At each end of a welded track section, something must tie the two side beams together and carry the edge of a removable deck plate. Heights count from the beams' underside, lengths from the section's end face. The end flanges are 35 mm thick and their inner edges stand 556 mm apart, 63.5 to 88.9 mm high; the deck plate lies at 88.9 mm and is held by two M5 screws, 260 mm either side of the middle and 15 mm from the end face. That face is milled after welding, a person's heel may press on the middle with 1 kN, and 240 are needed a year.

This is a short beam welded in at both ends, so a piece of flat bar does it. I saw S235 bar, 31.75 x 12.7 mm, to 556 mm, the distance between the flanges.

Even if the welds only held it like hinges, 1 kN in the middle would give 139 N m. On this section that is 163 MPa, below the steel's 235.

The bar is narrower than the 35 mm flange. Set in the middle of it, it stays 1.6 mm behind the end face, out of the cutter's way. The two M5 holes then lie 2.5 mm off the bar's centre line. They are tapped once the frame is welded, so that shrinkage doesn't shift them, and 12.7 mm of thread is ample for M5.

CAD program (CadQuery, mm):

```python
"""End tie. z = 0 is its top, 88.9 mm above the beams' underside; y = 0 lies 17.5 mm behind the end face, which is toward -y."""

import cadquery as cq

RAIL_X = 364
FLANGE_T = 35
TIE_W, TIE_H = 31.75, 12.7
END_W = 900
FLANGE_HALF = END_W / 2 - RAIL_X
HATCH_SCREW_X, HATCH_SCREW_Y = 260, (15, 286)
TIE_L = 2 * (RAIL_X - FLANGE_HALF)
TIE_TAPS = [(x, HATCH_SCREW_Y[0] - FLANGE_T / 2) for x in (-HATCH_SCREW_X, HATCH_SCREW_X)]

result = (
    cq.Workplane("XY")
    .box(TIE_L, TIE_W, TIE_H, centered=(True, True, False))
    .translate((0, 0, -TIE_H))
    .cut(
        cq.Workplane("XY")
        .pushPoints(TIE_TAPS)
        .circle(5 / 2)
        .extrude(-TIE_H)
    )
)
```
